- Holds a depth camera over the back of a robot's hand, looking along it.
- Datum: the arm's end face, on its axis; z along the hand, y toward the hand's back.
- Adapter: 56 mm disc ending at z 15, then a 34 mm spigot. Six M4 screws on a 49 mm circle. Those at 60° and 120° from the x axis may hold this part too; the heads of the other four, 7 mm across, rest on the disc.
- Hand's wrist: 40 mm across, from z 21.4 to 68; beyond it the hand's back reaches y 22.
- Hand's cable: a 14.6 mm plug points along y at z 47.
- Camera: 113 × 25 × 22 mm, 95 g, back face at z 99, centred at y 56; two M4 threads 95 apart. Its USB-C plug, 12.4 × 6.5 mm, enters the back at x 35, y 56, its long side along y.
- Load: a 30 N knock on the camera.
- 200 a year.

Ring, leaning plate and shelf point three ways, and only 200 are made a year, so I print them as one piece in PA12.

A 6 mm ring goes round the spigot and is clamped by the two screws on the camera's side. Four 8 mm pockets let the other heads bear on the adapter itself, so the hand's joint doesn't rely on plastic.

The plate leans out from y 34 to 47 and thins from 8 to 4.5 mm toward the shelf, as the bending falls. A 17 mm hole passes the hand's plug. That leaves 36 mm of width, 6.6 mm thick. A 30 N knock 63 mm beyond it gives about 7 MPa. The weak place is the ring at its two screws: 41 mm of width, 5 to 6 mm thick. The same knock, 92 mm away, gives about 12 MPa there, still low for PA12.

The shelf is 110 × 25 × 5 mm, with two camera holes and an opening of 9 × 15 mm for the USB plug. The opening is centred on the plug, at y 56, which leaves 1.3 mm at each end of it; centred at y 58, its edge would be hit by the plug by 0.7 mm. Gussets widen the plate where it meets the shelf.

CAD program (FreeCAD, mm):

```python
"""Camera bracket. A plate over the back of the wrist, on a ring round the adapter, with the camera's shelf."""

import math
import FreeCAD as App
import Part
from FreeCAD import Vector

CLEAR = {2: 2.4, 2.5: 2.9, 3: 3.4, 4: 4.5, 5: 5.5, 6: 6.6, 8: 9}
HEAD = {2: 3.8, 2.5: 4.5, 3: 5.5, 4: 7, 5: 8.5, 6: 10, 8: 13}
FLANGE_D = 56
FLANGE_CIRCLE = 49
FLANGE_SCREW = 4
FLANGE_SCREWS = 6
ADAPTER_THICK = 15
ADAPTER_SPIGOT = 34
BRACKET_TOP, BRACKET_LOW = (50, 34, 8), (58, 47, 4.5)  # width, reach and thickness at its two ends
BRACKET_RING, BRACKET_SEAT, BRACKET_HOLE, PLUG_Z, GUSSET = 6, 5, 17, 47, (8, 14, 3.5)  # the gussets at the shelf: width, height, thickness
SHELF_Z, SHELF_THICK, SHELF_WIDE, CAMERA, CAMERA_Y, CAMERA_SCREWS, CAMERA_PORT_X = 94, 5, 110, (113, 25, 22), 56, 95, 35
WRIST_D = 40
USB_OPENING = (15, 9)


def circle_points(d, count, start=0):
    return [(d / 2 * math.cos(a), d / 2 * math.sin(a)) for a in (math.radians(start + 360 * k / count) for k in range(count))]


def discs(d, points, z0, z1):
    return [Part.makeCylinder(d / 2, z1 - z0, Vector(x, y, z0)) for x, y in points]


def rounded_box(wide, deep, high, radius, x, y, z):
    """A box about x and y, standing on z, with its upright edges rounded."""
    box = Part.makeBox(wide, deep, high, Vector(x - wide / 2, y - deep / 2, z))
    upright = [e for e in box.Edges if abs(e.Vertexes[0].Z - e.Vertexes[1].Z) > high / 2]
    return box.makeFillet(radius, upright)


FLANGE_POINTS = circle_points(FLANGE_CIRCLE, FLANGE_SCREWS)
ADAPTER_POINTS, BRACKET_POINTS = FLANGE_POINTS[:1] + FLANGE_POINTS[3:], FLANGE_POINTS[1:3]  # four screws bear on the adapter itself, two on the camera's bracket
WRIST_START = ADAPTER_THICK + BRACKET_RING + 0.4

pocket = HEAD[FLANGE_SCREW] + 1
ring_top = ADAPTER_THICK + BRACKET_RING

# the ring
part = Part.makeCylinder(FLANGE_D / 2, BRACKET_RING, Vector(0, 0, ADAPTER_THICK))
part = part.fuse(Part.makeBox(BRACKET_TOP[0], BRACKET_TOP[1] - 1, BRACKET_RING, Vector(-BRACKET_TOP[0] / 2, 0, ADAPTER_THICK))).removeSplitter()
part = part.cut(
    discs(ADAPTER_SPIGOT + 0.6, [(0, 0)], ADAPTER_THICK, ring_top)
    + discs(CLEAR[FLANGE_SCREW], BRACKET_POINTS, ADAPTER_THICK, ring_top)
    + discs(pocket, ADAPTER_POINTS, ADAPTER_THICK, ring_top)
)

# the plate
ends = []
for z, (wide, y, thick) in ((ADAPTER_THICK, BRACKET_TOP), (SHELF_Z, BRACKET_LOW)):
    ends.append(Part.makePolygon([
        Vector(-wide / 2, y - thick, z),
        Vector(wide / 2, y - thick, z),
        Vector(wide / 2, y, z),
        Vector(-wide / 2, y, z),
        Vector(-wide / 2, y - thick, z),
    ]))
part = part.fuse(Part.makeLoft(ends, True)).removeSplitter()
part = part.cut(discs(pocket, BRACKET_POINTS, ADAPTER_THICK + BRACKET_SEAT, WRIST_START))

# the shelf
shelf = rounded_box(SHELF_WIDE, CAMERA[1], SHELF_THICK, 4, 0, CAMERA_Y - 1, SHELF_Z)
camera_points = [(-CAMERA_SCREWS / 2, CAMERA_Y), (CAMERA_SCREWS / 2, CAMERA_Y)]
port = rounded_box(USB_OPENING[1], USB_OPENING[0], SHELF_THICK, 2, CAMERA_PORT_X, CAMERA_Y, SHELF_Z)  # in line with the camera's holes, as its plug is
shelf = shelf.cut(discs(CLEAR[4], camera_points, SHELF_Z, SHELF_Z + SHELF_THICK) + [port])

# the gussets
half = BRACKET_LOW[0] / 2
gusset = Part.Face(Part.makePolygon([
    Vector(-half - GUSSET[0], BRACKET_LOW[1], SHELF_Z),
    Vector(half + GUSSET[0], BRACKET_LOW[1], SHELF_Z),
    Vector(half - 2, BRACKET_LOW[1], SHELF_Z - GUSSET[1]),
    Vector(-half + 2, BRACKET_LOW[1], SHELF_Z - GUSSET[1]),
    Vector(-half - GUSSET[0], BRACKET_LOW[1], SHELF_Z),
])).extrude(Vector(0, -GUSSET[2], 0))

part = part.fuse(shelf).removeSplitter()
part = part.fuse(gusset).removeSplitter()
part = part.cut(Part.makeCylinder(BRACKET_HOLE / 2, 30, Vector(0, WRIST_D / 2, PLUG_Z), Vector(0, 1, 0)))

result = part
Part.show(result)
```
